Main gear for a reel's fast speed, loose on the crank shaft until a key locks it. Zero is the face of the shaft bearing's inner ring; positive is toward the spool.

Shaft 11.99 mm. The key is a 2.5 mm pin, 16 mm long, across the shaft; it is centred at 1.8 mm when driving, and slides 5 mm away to free the gear. The next gear's hub starts at 5.4 mm, and the two hubs must stay further apart than the key is thick. That gear's spacer ring, 19.2 to 22.2 mm in diameter, ends at 2.65 mm, and its teeth start at 4.7 mm.

Pinion: 15 teeth, module 0.5, 20°, profile shift 0.5, at 26.5 mm centres, from −2.3 to 4.6 mm. The housing's floor is at −2.3 mm and its wall at radius 24.5 mm, but three screw bosses on the wall reach in to radius 23.3 mm; a 28 mm boss round the bearing rises to −0.2 mm.

12.6 N m when winding, up to 25 N m when it holds a fish. Greased, 1,500 a year.

Centres and module fix 91 teeth, with a profile shift of −0.5. At 12.6 N m the teeth carry 12.6 / 0.02275 = 554 N, and twice that at worst. I make them 6.2 mm wide, in hardened 420 stainless.

The bearing's boss stands where a solid gear would be, so the gear is dished on both sides. A web 2.3 mm thick leaves a toothed rim that reaches back round the boss. The web ends at 2.6 mm, which leaves a gap of 2.8 mm to the next hub for the 2.5 mm key. A low boss, 15 mm across, runs against the bearing's inner ring only.

Six notches 2.8 mm wide let the key drop in every 60°. Six windows lighten the web, with the spokes in line with the notches. The blank is turned and milled, the teeth are hobbed, and the 12.05 mm bore is ground after hardening.

CAD program (CadQuery, mm):

```python
"""High gear. +z is toward the spool; the face of the bearing's inner ring, the brief's zero, is at z = -12.2 here."""

from math import acos, cos, degrees, pi, radians, sin, tan
import cadquery as cq

GEAR_BEARING_Z = -18.2
FLOOR_Z = -14.5
FIT = 0.05
HIGH_GEAR = (0.5, 91, -0.5)
PRESSURE, BACKLASH = 20, 0.05
HIGH_ZS = (-14.2, -8)
HIGH_WEB_ZS = (-11.9, -9.6)
HIGH_WEB = (10.4, 20.4)
SPOKE = 10
NOTCHES = 6
CRANK_D = 12
KEY_D = 2.5
KEY_L = 16
B6901 = (12, 24, 6)


def polar(r, angle):
    return r * cos(radians(angle)), r * sin(radians(angle))


def rounds(d, z0, z1):
    return cq.Workplane("XY", origin=(0, 0, z0)).circle(d / 2).extrude(z1 - z0)


def window(r0, r1, a0, a1, r):
    middle = (a0 + a1) / 2
    return (
        cq.Sketch()
        .segment(polar(r0, a0), polar(r1, a0))
        .arc(polar(r1, a0), polar(r1, middle), polar(r1, a1))
        .segment(polar(r1, a1), polar(r0, a1))
        .arc(polar(r0, a1), polar(r0, middle), polar(r0, a0))
        .assemble()
        .vertices()
        .fillet(r)
        .reset()
    )


def gear_d(module, teeth, shift):
    return module * (teeth + 2 + 2 * shift)


def gear(module, teeth, shift, z0, z1):
    """Involute teeth, the first on +x."""
    r, alpha = module * teeth / 2, radians(PRESSURE)
    base, tip = r * cos(alpha), gear_d(module, teeth, shift) / 2
    root = tip - 2.25 * module
    involute = lambda a: tan(a) - a
    half = lambda q: degrees((module * (pi / 2 + 2 * shift * tan(alpha)) - BACKLASH) / (2 * r) + involute(alpha) - involute(acos(min(base / q, 1))))
    middle = (root + tip) / 2
    outline = cq.Workplane("XY", origin=(0, 0, z0)).moveTo(*polar(root, -half(root)))
    for k in range(teeth):
        a = 360 * k / teeth
        outline = (
            outline.threePointArc(polar(middle, a - half(middle)), polar(tip, a - half(tip)))
            .lineTo(*polar(tip, a + half(tip)))
            .threePointArc(polar(middle, a + half(middle)), polar(root, a + half(root)))
        )
        if k < teeth - 1:
            outline = outline.lineTo(*polar(root, a + 360 / teeth - half(root)))
    return outline.close().extrude(z1 - z0)


def gear_web(r0, r1, z0, z1):
    """The bore, the notches for the shift key and the windows of a main gear."""
    plane = cq.Workplane("XY", origin=(0, 0, z0))
    web = rounds(CRANK_D + FIT, z0, z1)
    for k in range(NOTCHES // 2):
        web = web.union(plane.slot2D(KEY_L + KEY_D + 0.3, KEY_D + 0.3, 360 * k / NOTCHES).extrude(z1 - z0))
    opening = plane.placeSketch(window(r0, r1, SPOKE / 2, 360 / NOTCHES - SPOKE / 2, 2.5)).extrude(z1 - z0)
    for k in range(NOTCHES):
        web = web.union(opening.rotate((0, 0, 0), (0, 0, 1), 360 * k / NOTCHES))
    return web


HIGH_BOSS_Z = GEAR_BEARING_Z + B6901[2] + FIT

result = gear(*HIGH_GEAR, *HIGH_ZS)
for face, web in zip(HIGH_ZS, HIGH_WEB_ZS):  # dished, so that the crank's bearing lies inside the teeth
    result = result.cut(rounds(2 * HIGH_WEB[1], face, web))
result = result.union(rounds(CRANK_D + 3, HIGH_BOSS_Z, HIGH_WEB_ZS[0]))
result = result.cut(gear_web(*HIGH_WEB, FLOOR_Z, 0))
```
